Lid for a quadcopter's slide-in battery case, which must also lock the case into the craft. Measured in mm from the case's front end and from the joint plane between case and lid:

- The case is 20 wide and 50.4 long, with 1.05 walls. A gap for the connector, 6.2 wide, opens the middle of the front wall up to the joint plane. From 5 to 45, a padded cell fills the case up to that plane.
- In the craft, a circuit board lies 1.3 above the plane over the first 33. The case is pushed in under its edge by feel.
- The craft's tail wall has its inner face at 46.2 and its outer face at 47.3. A gap in it, 10.2 wide, ends 2.73 above the plane. Behind the wall the space is open upward.
- One finger releases it, with 3 to 5 N; it must not open in a 1 m fall.
- The released lock must never press on the cell.
- The lid is joined to the case for good. 200,000 a year, no separate springs.

With no separate spring allowed, the latch is a tongue of the lid itself, in injection-moulded ABS. The lid is 1.1 mm thick, which leaves 0.2 mm under the circuit board, and its front edge is bevelled to find its way in.

The tongue is 9.6 mm wide, 1.3 mm thick and rooted 34 mm from the front. It rises at 5.5°, so that pressed fully down it lies level with the lid and clear of the cell. A barb on top stands 0.7 mm above the gap's edge and catches inside the tail wall with 0.3 mm of play. An upright tab behind the wall takes the finger.

At the tab, 14.5 mm from the root, the stiffness is 3 x 2300 x 1.76 / 14.5³ = 4.0 N/mm. Freeing the barb moves the tab 0.95 mm, so it takes 3.8 N, at a strain of about 0.9 %. Holding in a fall needs a test.

Four small lips under the corners locate the lid in the case for ultrasonic welding. Flat faces would spread the energy over the whole 1.05 mm of the wall and melt in patches. So a ridge 0.3 mm high and 0.35 mm wide at its foot, a third of the wall, runs along the middle of the case's walls and melts into the seam. It stops short of the corners, the connector's gap and the tongue. At most, the melt lifts the lid by about 0.05 mm; that still leaves 0.15 mm under the circuit board, and the latch then takes 4.1 N.

CAD program (CadQuery, mm):

```python
"""Battery lid, in the craft's coordinates: the case's front end is at y = -12, the joint plane at z = 19, and y runs to the rear."""

import math
import cadquery as cq

WALL = 1.1
RIB = 1.2
SHUT_DRAFT = 3
ROOF_TOP = 32
NOTCH_Y = 35.3
FIT = 0.1
PACK_W = 20
PACK_Y0 = -12
PACK_Y1 = 38.4
PACK_Z1 = 20.1
TRAY_WALL = 1.05
LID_Z = PACK_Z1 - WALL
TAB_W, TAB_T, TAB_Y, TAB_Z, TAB_HUMP = 9.6, 1.1, 35.9, 25.9, (5.2, 0.5)
LATCH_ROOT_Y, LATCH_T, LATCH_GAP, LATCH_CATCH, LATCH_PLAY, LATCH_RAMP, LATCH_SWING = 22, 1.3, 1, 0.7, 0.3, 2.8, 5.5  # it lets go at 3.8 N
PACK_LEAD_IN = (1.4, 0.5)
TRAY_GAP = 6.2  # for the connector, in the case's front wall
RIDGE_W, RIDGE_H, RIDGE_DRAFT, RIDGE_CORNER, RIDGE_CLEAR = 0.35, 0.3, 28, 1.5, 0.4  # it melts into the seam; it ends that far from the corners and the gaps


def tan(degrees):
    return math.tan(math.radians(degrees))


def latch_z(y):
    """The underside of the latch's tongue. It rises from its root, so that pressed down it lies level with the lid, clear of the cell."""
    return LID_Z + (y - LATCH_ROOT_Y) * tan(LATCH_SWING)


LATCH_GATE_Z = latch_z(NOTCH_Y) + LATCH_T + 0.15


def make_tab():
    foot = latch_z(TAB_Y) + LATCH_T / 2
    top = TAB_Z + TAB_HUMP[1]
    right = [
        (width / 2 - (z - foot) * tan(1), z)
        for width, z in ((TAB_W - 0.2, foot), (TAB_W - 0.2, TAB_Z), (TAB_HUMP[0], TAB_Z), (TAB_HUMP[0], top))
    ]
    envelope = (
        cq.Workplane("XY", origin=(0, TAB_Y + TAB_T / 2, latch_z(TAB_Y)))
        .rect(PACK_W, TAB_T)
        .extrude(ROOF_TOP - latch_z(TAB_Y), taper=0.6)
    )
    return (
        cq.Workplane("XZ", origin=(0, TAB_Y, 0))
        .polyline(right + [(-x, z) for x, z in reversed(right)])
        .close()
        .extrude(-TAB_T)
        .edges("|Y")
        .filter(lambda e: e.Center().z > TAB_Z + 0.1 or e.Center().z > TAB_Z - 0.1 and abs(e.Center().x) > TAB_HUMP[0] / 2)
        .fillet(0.45)
        .intersect(envelope)
    )


def make_battery_lid():
    half, catch, inner = PACK_W / 2, NOTCH_Y - WALL - LATCH_PLAY, TRAY_WALL + FIT / 2
    joint = cq.Plane(origin=(0, 0, LID_Z))

    plan = cq.Sketch().rect(PACK_W, PACK_Y1 - PACK_Y0).vertices().fillet(1.5)
    lid = (
        cq.Workplane("XY", origin=(0, (PACK_Y0 + PACK_Y1) / 2, LID_Z))
        .placeSketch(plan)
        .extrude(PACK_Z1 - LID_Z, taper=SHUT_DRAFT)
    )
    lid = lid.cut(
        cq.Workplane(joint)
        .center(0, PACK_Y1)
        .rect(TAB_W + 2 * LATCH_GAP, 2 * (PACK_Y1 - LATCH_ROOT_Y))
        .extrude(PACK_Z1 - LID_Z)
    )

    # lead-in under the flight board
    lid = lid.cut(
        cq.Workplane("YZ")
        .polyline([(PACK_Y0, PACK_Z1 - PACK_LEAD_IN[1]), (PACK_Y0 + PACK_LEAD_IN[0], PACK_Z1), (PACK_Y0, PACK_Z1)])
        .close()
        .extrude(half, both=True)
    )

    # tongue of the latch
    back = [(y, latch_z(y) + LATCH_T) for y in (PACK_Y1, LATCH_ROOT_Y + 0.4)]
    lid = lid.union(
        cq.Workplane("YZ")
        .polyline([(LATCH_ROOT_Y - 0.6, PACK_Z1), (LATCH_ROOT_Y, LID_Z), (PACK_Y1, latch_z(PACK_Y1)), *back])
        .close()
        .extrude(TAB_W / 2, both=True)
    )

    # its barb
    ramp = [(y, latch_z(y) + LATCH_T - 0.1) for y in (catch - LATCH_RAMP, catch)]
    lid = lid.union(
        cq.Workplane("YZ")
        .polyline([*ramp, (catch, LATCH_GATE_Z + LATCH_CATCH), (catch - 0.4, LATCH_GATE_Z + LATCH_CATCH)])
        .close()
        .extrude(TAB_W / 2 - 1.5, both=True)
    )
    lid = lid.union(make_tab())

    # lips that locate it for welding
    lip_x = half - inner - RIB
    lip_ys = (PACK_Y0 + inner + RIB / 2, PACK_Y1 - inner - RIB / 2)
    lid = lid.union(
        cq.Workplane(joint)
        .pushPoints([(s * lip_x, y) for y in lip_ys for s in (1, -1)])
        .slot2D(2 * RIB, RIB)
        .extrude(-0.8)
    )

    # ridge for welding, in straight runs along the middle of the case's walls
    side, front, rear, foot = half - TRAY_WALL / 2, PACK_Y0 + TRAY_WALL / 2, PACK_Y1 - TRAY_WALL / 2, RIDGE_W / 2
    for x0, x1, y0, y1 in (
        (side - foot, side + foot, PACK_Y0 + RIDGE_CORNER, PACK_Y1 - RIDGE_CORNER),
        (TRAY_GAP / 2 + RIDGE_CLEAR, half - RIDGE_CORNER, front - foot, front + foot),
        (TAB_W / 2 + LATCH_GAP + RIDGE_CLEAR, half - RIDGE_CORNER, rear - foot, rear + foot),
    ):
        lid = lid.union(
            cq.Workplane(joint)
            .pushPoints([(s * (x0 + x1) / 2, (y0 + y1) / 2) for s in (1, -1)])
            .rect(x1 - x0, y1 - y0)
            .extrude(-RIDGE_H, taper=RIDGE_DRAFT)
        )
    return lid


result = make_battery_lid()
```
